Keeps wires away from a turning coupling at the rear of a servo motor, and holds two sockets. Datum: the tops of three M3 standoffs, rearward positive; angles anticlockwise from the right, seen from the rear.

- Standoffs: radius 21.5 mm, at 30°, 150° and 270°, 5 mm across flats. They stand on a circuit board at -12 mm.
- Turning on the axis at up to 4,000 rpm: a magnet and its hub, 30 mm across, from -9.1 to -4.6 mm; a boss, 22 mm across, to 0.9 mm; a coupling, 21 mm across, from 21.4 to 44.4 mm.
- Behind the coupling, an encoder's fixed face, 50 mm across, at 45.4 mm.
- The coupling's rear screw, at 40.9 mm and 6.8 mm left of the axis, is tightened from below.
- Sockets snap into a 2 mm panel at radius 30.3 mm: 11.5 x 6 mm at 150°, 8 x 6 mm at 30°, long sides tangential. The first carries 160 V.
- Everything stays within 77 mm across.
- 1,500 a year, up to about 90 °C.

Snap-in sockets beside a thin tube call for a moulding, and near 160 V it should insulate and not feed a flame: PA6 with 30% glass, V0 grade.

A flange 2 mm thick sits on the standoffs, the thickness the sockets snap into. Two ears, 18 mm wide, reach out to 36 mm for their openings. A narrow ear takes the third screw.

In front, a skirt of 33 mm bore reaches 10 mm forward round the magnet and stops 2 mm above the board. Behind, a tube of 26 mm bore runs back 44 mm over the coupling. It stops 1.4 mm short of the encoder, which leaves the coupling's last 0.4 mm uncovered. At its narrowest it is still 24.7 mm across, which leaves 1.8 mm beside the coupling. Skirt and tube have walls of about 1.5 mm.

A notch, 6 mm wide and 6 mm deep, opens the tube's rear edge below the coupling's screw for the key.

All of it draws along the axis, with 1° of draft on skirt and tube. The mould needs no slides, which keeps it cheap for 1,500 a year.

The part in CadQuery (millimetres):

```python
"""Lead guard."""

import math
import cadquery as cq

LEAD_IN = 0.5
CLEAR = {3: 3.4, 4: 4.5}
LEAD_R = 30.3
POWER_ANGLE = 150
SENSOR_ANGLE = 30
BOARD_SCREW_R = 21.5
BOARD_ANGLES = (30, 150, 270)
COUPLING_SCREW_X = 6.8
GUARD_BORE, GUARD_L, GUARD_SKIRT_BORE, GUARD_SKIRT_L, GUARD_WALL, GUARD_T, GUARD_DRAFT = 26, 44, 33, 10, 1.5, 2, 1
GUARD_EAR_W, GUARD_EAR_REACH, GUARD_LUG_W, GUARD_CORNER_R, GUARD_NOTCH_W, GUARD_NOTCH_L = 18, 36, 8, 2, 6, 6
PHASE_PLUG = dict(ways=3, pitch=3.5, size=(11.5, 6, 12), wall=0.7, top=17)
THERMISTOR_PLUG = dict(ways=2, pitch=3.5, size=(8, 6, 12), wall=0.7, top=17)
PANEL_PLAY = 0.1


def tan(degrees):
    return math.tan(math.radians(degrees))


def polar(r, angle):
    return r * math.cos(math.radians(angle)), r * math.sin(math.radians(angle))


def outline(points):
    """A face from its corners; a third number rounds that corner."""
    sketch = cq.Sketch().polygon([p[:2] for p in (*points, points[0])])
    for x, y, radius in (p for p in points if len(p) == 3):
        sketch = sketch.reset().vertices(cq.selectors.NearestToPointSelector((x, y, 0))).fillet(radius)
    return sketch.reset()


def round_piece(points):
    """The (radius, z) outline of a round piece, revolved about z."""
    return cq.Workplane("XZ").placeSketch(outline(points)).revolve(360, (0, 0, 0), (0, 1, 0))


def guard_flange():
    """A ring with a wide ear for each socket and a narrow one for the third screw."""
    flange = cq.Workplane("XY").circle(GUARD_SKIRT_BORE / 2 + GUARD_WALL).extrude(GUARD_T)
    ear = (
        cq.Workplane("XY")
        .box(GUARD_EAR_REACH, GUARD_EAR_W, GUARD_T, centered=(False, True, False))
        .edges("|Z")
        .fillet(GUARD_CORNER_R)
    )
    for angle in (POWER_ANGLE, SENSOR_ANGLE):
        flange = flange.union(ear.rotate((0, 0, 0), (0, 0, 1), angle))
    lug = (
        cq.Workplane("XY")
        .center(BOARD_SCREW_R - GUARD_LUG_W / 2, 0)
        .slot2D(2 * GUARD_LUG_W, GUARD_LUG_W)
        .extrude(GUARD_T)
    )
    return flange.union(lug.rotate((0, 0, 0), (0, 0, 1), BOARD_ANGLES[-1]))


def guard_inside():
    """From the skirt's mouth to the tube's; it is narrowest at the floor of the notch."""
    slope, skirt, r, neck = tan(GUARD_DRAFT), GUARD_SKIRT_BORE / 2, GUARD_BORE / 2, GUARD_L - GUARD_NOTCH_L
    return [
        (skirt, -GUARD_SKIRT_L),
        (skirt - slope * GUARD_SKIRT_L, 0, GUARD_WALL / 2),
        (r, 0, GUARD_WALL),
        (r - slope * neck, neck),
        (r - slope * (neck - GUARD_NOTCH_L), GUARD_L),
    ]


slope, skirt, r = tan(GUARD_DRAFT), GUARD_SKIRT_BORE / 2 + GUARD_WALL, GUARD_BORE / 2 + GUARD_WALL
guard = (
    guard_flange()
    .union(round_piece([
        (0, -GUARD_SKIRT_L),
        (skirt - slope * GUARD_SKIRT_L, -GUARD_SKIRT_L),
        (skirt, 0),
        (skirt, GUARD_T),
        (r - slope * GUARD_T, GUARD_T, GUARD_WALL / 2),
        (r - slope * GUARD_L, GUARD_L),
        (0, GUARD_L),
    ]))
    .cut(round_piece([(0, -GUARD_SKIRT_L), *guard_inside(), (0, GUARD_L)]))
)

screws = (
    cq.Workplane("XY")
    .pushPoints([polar(BOARD_SCREW_R, a) for a in BOARD_ANGLES])
    .circle(CLEAR[3] / 2)
    .extrude(GUARD_T)
)
guard = guard.cut(screws)

for plug, angle in ((PHASE_PLUG, POWER_ANGLE), (THERMISTOR_PLUG, SENSOR_ANGLE)):
    w, d, _ = plug["size"]
    socket = (
        cq.Workplane("XY")
        .box(d + PANEL_PLAY, w + PANEL_PLAY, GUARD_T, centered=(True, True, False))
        .translate((LEAD_R, 0, 0))
        .rotate((0, 0, 0), (0, 0, 1), angle)
    )
    guard = guard.cut(socket)

# for the key of the coupling's rear screw
x, half, floor = -COUPLING_SCREW_X, GUARD_NOTCH_W / 2, GUARD_L - GUARD_NOTCH_L
notch = cq.Workplane("XZ").placeSketch(outline([
    (x - half - LEAD_IN, GUARD_L),
    (x - half, floor, GUARD_CORNER_R),
    (x + half, floor, GUARD_CORNER_R),
    (x + half + LEAD_IN, GUARD_L),
])).extrude(GUARD_BORE)

result = guard.cut(notch)
```
